Between the skirt and torso of a reception robot sits a narrow black waist, and we need its rear half, 600 a year. Heights are from the floor, and y = 0 is the plane on which the front half meets it. The skirt below ends at 883 mm, 248 mm wide and reaching back to y = −95, and may rise 2 mm as it warms. The torso's rear edge hangs down to 938 mm on the centre line and rises to about 1,020 mm at the side seams; at 975 mm the torso's inside lies on an oval 232 mm wide that reaches back to y = −101. Inside stands a metal spine, 120 mm wide, with its rear face at y = −52 and M4 threads at x = ±30, height 980 mm. Supply leads run through the waist, so the part must meet UL 94 V-0. It carries nothing but a visitor's hand.

With no load to carry, a 2.5 mm wall in flame-retardant ABS is enough. It is moulded in black, so it needs no paint and scratches do not show white.

The shape draws in to about 188 mm wide at 922 mm height, then flares again into the torso. Both slopes release because the tool opens straight back. At the narrowest place the wall still passes outside the spine's corners.

The lower edge stops at 885 mm, leaving the skirt its 2 mm. The upper edge ends at 1,008 mm, 70 mm above the torso's edge at the middle of the back. The mould's gate mark sits up there, out of sight. At the side seams, though, an edge at that height would stop about 12 mm short of the torso's edge, and fingers could reach in toward the leads. So over the 45 mm behind each seam the edge rises to 1,030 mm, 10 mm above the torso's edge. It flares on to 276 mm wide there, which leaves 1 mm to the torso's inside on each side. The two M4 screws sit in wells at 980 mm, behind the torso, and their bosses land on the spine. From 934 to 1,024 mm, a rebate along both side rims takes the front half's lip and keeps the seams in line. Below it the halves only butt, so the lowest 49 mm of each seam can show a step. We ask the front half's designer for the same raised corners, which close the opening ahead of each seam, and for a lip that runs up to 1,023 mm, or the corners can show a step too.

The part in CadQuery (millimetres):

```python
"""Waist rear."""

import math

import cadquery as cq

SIDES = (-1, 1)
WIDE, REAR, REAR_POWER = 1, 2, 4
SKIRT_TOP = 883
WAIST = (
    (883.3, 123, -94, 94, 2.1, 2.1), (900, 114, -89, 89, 2.1, 2.1), (913, 101, -81, 81, 2.2, 2.2),
    (922, 94, -78, 78, 2.2, 2.2), (937, 99, -83, 83, 2.2, 2.2), (975, 115, -100, 100, 2.2, 2.2),
    (1008, 129, -110, 110, 2.2, 2.2), (1030, 138, -116, 116, 2.2, 2.2))
THIN_WALL = 2.5
SHELL_DRAFT, DRAFT = 1.5, 0.7  # degrees
SLOPE = math.tan(math.radians(DRAFT))
LIP = 2
WAIST_LIPS = [(935, 1023)]
WAIST_DIP = ((13, 1040), (130, 1040), (130, 1008), (45, 1008))  # (y, z) round what the upper edge gives up between its raised corners
CLEAR = 4.5  # clearance hole for M4
WELL, WELL_FLOOR = 8, 2.5
TAB_PLAY = 2  # room for the skirt below to rise as it warms
WAIST_SCREWS = [(s * 30, 980) for s in SIDES]
SPINE_Y = 52


def running(steps):
    """The running total of steps, from 0."""
    run = [0]
    for step in steps:
        run.append(run[-1] + step)
    return run


def fair(rows, count=361):
    """Many rows at even steps, on the smooth curve through the given ones."""
    steps = [math.dist(a[:4], b[:4]) for a, b in zip(rows, rows[1:])]
    rates = [[(v - u) / h for u, v in zip(a, b)] for a, b, h in zip(rows, rows[1:], steps)]
    slopes = [*rates, rates[-1]]
    for _ in range(20):
        for k, (g, h) in enumerate(zip(steps, steps[1:]), 1):
            slopes[k] = [
                (h * (3 * p - a) + g * (3 * q - b)) / (2 * (g + h))
                for p, q, a, b in zip(rates[k - 1], rates[k], slopes[k - 1], slopes[k + 1])
            ]
        slopes[0] = [(3 * p - a) / 2 for p, a in zip(rates[0], slopes[1])]
        slopes[-1] = [(3 * p - a) / 2 for p, a in zip(rates[-1], slopes[-2])]
    run, out = running(steps), []
    for i in range(count):
        s = i * run[-1] / (count - 1)
        k = min(sum(r <= s for r in run), len(steps)) - 1
        t, h = (s - run[k]) / steps[k], steps[k]
        out.append(tuple(
            (1 - t) ** 2 * ((1 + 2 * t) * a + t * h * p) + t * t * ((3 - 2 * t) * b + (t - 1) * h * q)
            for a, b, p, q in zip(rows[k], rows[k + 1], slopes[k], slopes[k + 1])
        ))
    return out


FINE = fair(WAIST)


def value_at(curve, z):
    """The value of a curve of (z, value) at z."""
    k = min(max(sum(point[0] < z for point in curve), 1), len(curve) - 1)
    (z0, v0), (z1, v1) = curve[k - 1], curve[k]
    return v0 + (v1 - v0) * (z - z0) / (z1 - z0)


def contour(column, wall=0):
    """One column of the waist as a curve of (z, value), set in square to itself by wall."""
    inward = wall * {WIDE: -1, REAR: 1}.get(column, 0)
    slants = [
        math.atan2(b[column] - a[column], b[0] - a[0])
        for a, b in zip([FINE[0], *FINE], [*FINE[1:], FINE[-1]])
    ]
    return [(r[0] - inward * math.sin(a), r[column] + inward * math.cos(a)) for r, a in zip(FINE, slants)]


def arch(z, half, base, crown, n, slope):
    """Half a section: 2 * half wide at y = base, rising to y = crown, and leaning in by slope."""
    high = crown - base
    lean = min(slope * abs(high), 0.6 * half)
    turns = [k * math.pi / 200 for k in range(201)]
    rise = [0, *(math.sin(t) ** (2 / n) for t in turns[1:-1]), 0]
    fine = [
        ((half - lean * r) * math.copysign(abs(math.cos(t)) ** (2 / n), math.cos(t)), base + high * r)
        for t, r in zip(turns, rise)
    ]
    run = running(math.dist(a, b) for a, b in zip(fine, fine[1:]))
    across = [(s, x) for s, (x, _) in zip(run, fine)]
    up = [(s, y) for s, (_, y) in zip(run, fine)]
    stops = [run[-1] * k / 12 for k in range(13)]
    points = [cq.Vector(value_at(across, s), value_at(up, s), z) for s in stops]
    ways = [cq.Vector(-lean, way * high, 0).normalized() * (run[-1] / 12) for way in (1, -1)]
    curve = cq.Edge.makeSpline(points, tangents=ways, parameters=list(range(13)), scale=False)
    return cq.Wire.assembleEdges([curve, cq.Edge.makeLine(points[-1], points[0])])


def skin(wall=0):
    """The rear half of the waist, set in by wall. It runs a little past its parting and its open ends."""
    curves = [contour(column, wall) for column in (WIDE, REAR, REAR_POWER)]
    heights = [z for z, _ in curves[0][::18]]
    low, high = WAIST[0][0] - wall / 5, WAIST[-1][0] + wall / 5
    sections = []
    for h in heights:
        z = low + (h - heights[0]) / (heights[-1] - heights[0]) * (high - low)
        half, crown, n = (value_at(curve, z) for curve in curves)
        sections.append(arch(z, half, 0.4 + wall / 5, crown, n, math.tan(math.radians(SHELL_DRAFT))))
    return cq.Workplane(obj=cq.Solid.makeLoft(sections))


def rebate(hand, z0, z1):
    """The rebate for a lip along one rim, between two heights."""
    high, over = LIP + 0.2, 1
    heights = [z0 - over + (z1 - z0 + 2 * over) * k / 20 for k in range(21)]
    outer, inner = contour(WIDE, THIN_WALL / 2 - 0.15), contour(WIDE, THIN_WALL + 1)
    a = [(hand * value_at(outer, z), z) for z in heights]
    b = [(hand * value_at(inner, z), z) for z in heights]
    return (
        cq.Workplane("XZ", origin=(0, 0.3, 0))
        .spline(a)
        .lineTo(*b[-1])
        .spline(b[-2::-1], includeCurrent=True)
        .close()
        .extrude(high + 0.3)
    )


def peg(x, z, y, d, long):
    """A round from y toward the rear, d across at y and opening with the draft."""
    cone = cq.Solid.makeCone(d / 2, d / 2 + SLOPE * long, long, cq.Vector(x, y, z), cq.Vector(0, -1, 0))
    return cq.Workplane(obj=cone)


def make_waist_rear():
    bottom = SKIRT_TOP + TAB_PLAY
    keep = cq.Workplane("XY", origin=(0, 0, bottom)).box(400, 200, 200, centered=(True, False, False)).translate((0, -200, 0))
    shell = skin().cut(skin(THIN_WALL)).intersect(keep)
    for z0, z1 in WAIST_LIPS:
        for hand in SIDES:
            shell = shell.cut(rebate(hand, z0, z1))

    # the corners left at the side seams reach up into the torso, and keep fingers out
    dip = cq.Workplane("YZ").polyline([(-y, z) for y, z in WAIST_DIP]).close().extrude(150, both=True)
    shell = shell.cut(dip)

    # Bosses that grow from the inside of the shell's wall
    room = skin(THIN_WALL * 0.6)
    for x, z in WAIST_SCREWS:
        shell = shell.union(peg(x, z, -SPINE_Y, WELL + 3.4, 100).intersect(room))

    # Screw wells from the outside, down to a floor
    for x, z in WAIST_SCREWS:
        shell = shell.cut(peg(x, z, -SPINE_Y - WELL_FLOOR, WELL, 110 - WELL_FLOOR))
    holes = (
        cq.Workplane("XZ", origin=(0, -SPINE_Y, 0))
        .pushPoints(WAIST_SCREWS)
        .circle(CLEAR / 2)
        .extrude(WELL_FLOOR)
    )
    return shell.cut(holes)


result = make_waist_rear()
```
